Each of two cabinet doors, 317 wide and 643 high, has a frame 30 wide and 14 thick around a 2 mm sheet. This is the upright on the hinge side, 80 a year. Datum: its middle, with distances taken from the door's outer edge and front face.

The top and bottom rails have the same section and meet it at the corners. Each has a screw port along its length, 20 from the door's top or bottom edge and 7 behind the front, for a 4.2 x 32 tapping screw with an 8 mm head. The sheet's front lies 4.5 behind the door's front and reaches about 5 into the frame.

Two hinges sit on the front at ±237. Each has two M5 screws 26 apart, 15 from the outer edge. The door weighs about 3 kg, and someone may lean on its free edge with 100 N.

The frame's section is constant, so the stile is a length of 6063 door profile, sawn to 643 with 45° mitres. The mitre hides the cut ends, and the groove runs on round the corner.

The groove is 2.5 wide and 6 deep, which gives the 2 mm sheet half a millimetre for its bedding.

The corner screws enter from the outer edge, 20 from each end. Their heads sit in 8.5 mm counterbores 3.2 deep, below the edge, so they cannot rub on the frame beside the door. The screw crosses 17 mm of stile and keeps 15 mm in the rail's port.

Leaning with 100 N at 317 mm, over hinges 474 apart, pulls 67 N at each. Four M5 threads through the full 14 mm carry that easily. They are cut in a jig, so hinges line up from door to door. The stile is anodised.

CAD program (build123d, mm):

```python
"""Tall hinge stile, lying along x with its middle on x = 0; outer edge on z = 0, front face on y = 0."""

import math
from build123d import *

X, Y, Z = Vector(1, 0, 0), Vector(0, 1, 0), Vector(0, 0, 1)
CUT = Mode.SUBTRACT
SIDES = (-1, 1)


def grid(xs, ys, zs):
    """All the points that have one of these x, y and z."""
    many = lambda v: v if isinstance(v, (list, tuple)) else [v]
    return [(x, y, z) for x in many(xs) for y in many(ys) for z in many(zs)]


def pair(half, middle=0):
    return (middle - half, middle + half)


CLEAR = {3: 3.4, 4: 4.5, 5: 5.5, 6: 6.6, 8: 9}
CELL = 30
POST = 60
RAIL_H = 60
WIDTH = 1060
UNDER = 90
SPAN = WIDTH - 2 * POST
SILL = UNDER + RAIL_H
UPRIGHT_X = 185
LEFT_BAR_Z = 812
LEFT_BAY = (-SPAN / 2, UPRIGHT_X - CELL / 2)
GAP = 2
DOOR_BAR, DOOR_T, DOOR_PORT, GROOVE, GROOVE_Y, INFILL_T = 30, 14, 20, 6, 4.5, 2
GROOVE_PLAY = 0.5
TALL_DOOR = ((LEFT_BAY[1] - LEFT_BAY[0] - 3 * GAP) / 2, LEFT_BAR_Z - CELL / 2 - SILL - 2 * GAP)
TALL_HINGES = pair(237)
HINGE_HOLE = 16
HINGE_PITCH = 26


def facing(at, way=Z, x=None):
    """A place at a point, with its z along way."""
    return Location(Plane(origin=at, z_dir=way, x_dir=x or (Y if abs(Vector(way).X) > 0.9 else X)))


def rod(points, way, d, length, mode=Mode.ADD):
    with Locations(*[facing(p, way) for p in (points if isinstance(points, list) else [points])]):
        Cylinder(d / 2, length, align=(Align.CENTER, Align.CENTER, Align.MIN), mode=mode)


def drill(points, way, d, depth):
    rod(points, way, d, depth, CUT)


def outline(points, plane=Plane.XY):
    """A closed sketch through corners (x, y) or (x, y, radius)."""
    with BuildSketch(plane) as sketch:
        with BuildLine():
            Polyline(*[p[:2] for p in points], close=True)
        make_face()
        for radius in {p[2] for p in points if len(p) > 2}:
            round_ones = [p for p in points if p[2:] == (radius,)]
            fillet([v for v in sketch.vertices() if any(math.hypot(v.X - p[0], v.Y - p[1]) < 1e-6 for p in round_ones)], radius)
    return sketch.sketch


def sweep_along(sketch, way, length, mode=Mode.ADD):
    extrude(sketch, amount=length, dir=way, mode=mode)


def across_x(x):
    return Plane.YZ.offset(x)


def across_y(y):
    return Plane.XZ.offset(-y)


length = TALL_DOOR[1]
stile = True
hinges = TALL_HINGES

lip, floor = GROOVE_Y + INFILL_T + GROOVE_PLAY, DOOR_BAR - GROOVE
section = [(0, 0, 1), (DOOR_T, 0, 1), (DOOR_T, floor - 4), (lip + 3, floor - 1), (lip + 3, DOOR_BAR), (lip, DOOR_BAR), (lip, floor),
           (GROOVE_Y, floor), (GROOVE_Y, DOOR_BAR), (2, DOOR_BAR), (0, DOOR_BAR - 9)]
with BuildPart() as piece:
    sweep_along(outline(section, across_x(-length / 2)), X, length)
    drill((-length / 2, DOOR_T / 2, DOOR_PORT), X, 3.3, length)  # screw port
    for s in SIDES:
        sweep_along(outline([(s * length / 2, 0), (s * length / 2, DOOR_BAR), (s * (length / 2 - DOOR_BAR), DOOR_BAR)], across_y(0)), Y, DOOR_T, CUT)
    if stile:
        corners = grid(pair(length / 2 - DOOR_PORT), DOOR_T / 2, 0)
        drill(corners, Z, CLEAR[4], DOOR_PORT + 3)
        drill(corners, Z, 8.5, 3.2)
    for x in hinges:
        drill(grid(pair(HINGE_PITCH / 2, x), 0, HINGE_HOLE - GAP / 2), Y, 5, DOOR_T)

result = piece.part
```
